In an SF6 switch, this piece takes 630 A (20 kA for 1 s) from a sliding tube to a fixed rod, and carries a piston. Datum: the rod's end face; z runs toward the tube.

- Rod: M20 x 1.5, with an 18 mm end face that carries the current.
- Porcelain with a 25 mm bore from z = -8 to -24 must centre this piece. A spring stack round that bore presses on it with 7 kN.
- The 28 mm tube's end moves between z = 73.5 (closed) and 8.5 (open). A louvred band 10 wide and 0.8 thick makes the contact.
- Piston: screwed on with M40 x 1.5, 14 long. Its twelve 4 mm ports on a 50 mm circle must stay free behind. A 1 mm rubber flap with a 35 mm bore lies in a 3 mm deep recess in its front.
- A cylinder of 64 mm bore runs over everything; its head comes to z = 96.5.
- 1,500 a year.

I turn it from 45 mm copper bar and silver it. At 45 mm, the body just clears the piston's ports, which begin at 46 mm.

A 24.9 mm pilot with the M20 thread reaches 13 mm into the porcelain. The rod butts on a 5 mm web, so the current crosses a clamped face and not the thread. Beyond the web, a 28.2 mm bore takes the tube and leaves it 3.5 mm at full stroke.

The band's groove is centred at z = 84, near the mouth, where the closed tube still covers it. The weakest section is at the rod's end face, π x 9² = 254 mm²: 2.5 A/mm². The web round it has π x 18 x 5 = 283 mm².

The front ends at z = 91. Behind its lip, a 35 mm groove holds the flap. A 12 mm cross hole lets gas out ahead of the tube and takes a tommy bar for tightening. A small radial hole lets a peg lock the piston.

The model, in build123d:

```python
"""Contact holder."""

from math import radians, tan
from build123d import *

PILOT_D = 25
PILOT_L = 21
ROD_D = 20
BUTT_L = 5
CYLINDER_D = 69
TUBE_D = 28
FLAP_BORE = 35
FLAP_T = 1
FLAP_RECESS = 3
HOLDER_D, HOLDER_L, HOLDER_WEB, HOLDER_VENT, BAND_W, BAND_T = 45, 91, 5, 12, 10, 0.8
PISTON_THREAD = 40
PISTON_L = 14
PEG_HOLE = 2.9
PEG_FOOT = 17
PISTON_PEG_ANGLE = 15
PISTON_RING_Z = (PISTON_L - FLAP_RECESS) / 2
WAYS = {"+x": ((0, 1, 0), (1, 0, 0)), "-x": ((0, -1, 0), (-1, 0, 0)), "+y": ((-1, 0, 0), (0, 1, 0)),
        "-y": ((1, 0, 0), (0, -1, 0)), "+z": ((1, 0, 0), (0, 0, 1)), "-z": ((1, 0, 0), (0, 0, -1))}
UP, DOWN = (Align.CENTER, Align.CENTER, Align.MIN), (Align.CENTER, Align.CENTER, Align.MAX)


def at(x, y, z, way="+z", spin=0):
    """A place whose own z points the given way, turned about it by spin."""
    return Plane((x, y, z), *WAYS[way]).location * Rot(0, 0, spin)


def outline(*corners, plane=Plane.XY):
    """A polygon; a third number rounds that corner or, if it is negative, chamfers it."""
    with BuildSketch(plane) as sketch:
        Polygon(*[c[:2] for c in corners], align=None)
        for u, v, edge in (c for c in corners if len(c) == 3):
            (fillet if edge > 0 else chamfer)(sketch.vertices().sort_by_distance((u, v, 0))[0], abs(edge))
    return sketch.sketch


def section(*corners):
    """Half the section of a round piece, as radius and height."""
    return outline(*corners, plane=Plane.XZ)


def peg_hole(foot, z, angle):
    """A radial hole from the radius foot outward, drilled through both pieces once they are screwed home."""
    with BuildPart() as p:
        with Locations(Rot(0, 0, angle) * at(foot, 0, z, "+x")):
            Cylinder(PEG_HOLE / 2, CYLINDER_D / 2, align=UP)
            Cone(0, PEG_HOLE / 2, PEG_HOLE / 2 / tan(radians(59)), align=DOWN)  # the drill's point
    return p.part


r, bore, neck, seat, flap = HOLDER_D / 2, TUBE_D / 2 + 0.1, HOLDER_L - PISTON_L, PISTON_THREAD / 2, HOLDER_L - FLAP_RECESS
pilot, core, run_out = PILOT_D / 2 - 0.05, ROD_D / 2 - 0.75, 2.5 - BUTT_L
with BuildPart() as p:
    revolve(section((0, 0), (core, 0), (core, run_out), (ROD_D / 2, run_out), (ROD_D / 2, -PILOT_L), (pilot, -PILOT_L, -0.8), (pilot, 0),
                    (r, 0, 2), (r, neck), (seat - 1.2, neck), (seat - 1.2, neck + 3.15), (seat, neck + 3.15), (seat, flap, -0.8),
                    (FLAP_BORE / 2, flap), (FLAP_BORE / 2, flap + FLAP_T + 0.1), (seat - 1.2, flap + FLAP_T + 0.1), (seat - 1.2, HOLDER_L, -0.5),
                    (bore, HOLDER_L, -0.8), (bore, HOLDER_WEB), (0, HOLDER_WEB)), Axis.Z)
    with Locations((0, 0, HOLDER_L - PISTON_L / 2)):
        Cylinder(TUBE_D / 2 + BAND_T - 0.2, BAND_W + 0.2, mode=Mode.SUBTRACT)  # contact band
    with Locations((0, 0, HOLDER_WEB + 8)):
        Cylinder(HOLDER_VENT / 2, HOLDER_D, rotation=(90, 0, 0), mode=Mode.SUBTRACT)  # vents, and a hold for the tommy bar
    add(peg_hole(PEG_FOOT, neck + PISTON_RING_Z, PISTON_PEG_ANGLE), mode=Mode.SUBTRACT)

result = p.part
```
